This ring-shaped stage forms the lowest nozzle of an oil diffusion pump and passes the remaining vapour up to the next one. The datum is the top face of the drum below, which is 748 mm outside. Three spacers on the drum hold the stage 10 mm above the datum and reach 5.5 mm beyond the drum's side; the throat round the drum must be 6 mm. The stage above stands on three more spacers, which need a seat 20 mm wide at 150 mm height, and its skirt, 670 mm inside, needs a 3 mm throat. The jet must strike the pump's 800 mm bore where it is water cooled, down to 242 mm below the datum, and pumped gas must get past the stage. On its way in, the stage passes two bosses that reach to 394 mm from the axis. It works in vacuum and oil vapour at about 240 °C, and carries less than 750 N. Quantity: 60 a year.

Two throats fix the main diameters: the skirt is 760 mm inside and the upper tube 664 mm outside. A 45° cone joins them, ending in a flat shoulder that rests on the spacers. The tube's top edge turns inward by 20 mm to seat the next three.

Below the shoulder the skirt runs straight for 26 mm, then flares by 7 mm over 29 mm of height. At that slope the jet crosses the last 13 mm to the wall within 54 mm of the lip. It lands about 100 mm below the datum, well inside the cooled length.

The lip is 389 mm in radius outside. It leaves 11 mm to the bore for the pumped gas and passes the bosses by 5 mm, so it must be steered by hand there.

I spin it from 2 mm DC01 sheet in two steps with an anneal between. It never narrows downward, so it slides off the former. Nickel plate keeps it from rusting.

CAD program (build123d, mm):

```python
"""Fourth stage. z = 0 is the underside of its top rim, 148 mm above the top face of the drum below."""

from build123d import *

JET_T, JET_CORNER, RIM_W = 2, 6, 20
NOZZLE_RISE = 10
NOZZLE_GAP = 3
BASE_GAP = 6
SKIRT_H = 26
LIP_H = 55
TIERS = ((372, 640, 376), (330, 790, 387), (283, 970, 362), (223, 1190, 316), (95, 1480, 256), (70, 1530, 118))
(BASE_R, BASE_Z, FOOT_R), (TOP_R, TOP_Z, _), (_, CAP_Z, _) = TIERS[0], TIERS[4], TIERS[5]
ROD_D = 12


def stage_profile(tier):
    """Rim, tube, cone, the shoulder that sits on the spacers below, and the nozzle's skirt."""
    (r, z, lip), (below, below_z, _) = TIERS[tier], TIERS[tier - 1]
    shoulder, knee, skirt = below_z + JET_T + NOZZLE_RISE - z, below - RIM_W / 2, below + JET_T + (BASE_GAP if tier == 1 else NOZZLE_GAP)
    hole = ROD_D / 2 + 0.25 if z == CAP_Z else r - RIM_W
    return [(hole, 0), (r, 0), (r, shoulder + knee - r), (knee, shoulder), (skirt, shoulder), (skirt, shoulder - SKIRT_H), (lip, shoulder - LIP_H)]


profile = stage_profile(1)
thickness = JET_T

with BuildPart() as part:
    with BuildSketch(Plane.XZ):
        with BuildLine():
            FilletPolyline(*profile, radius=JET_CORNER)
            offset(amount=thickness, side=Side.LEFT)
        make_face()
    revolve(axis=Axis.Z)

result = part.part
```
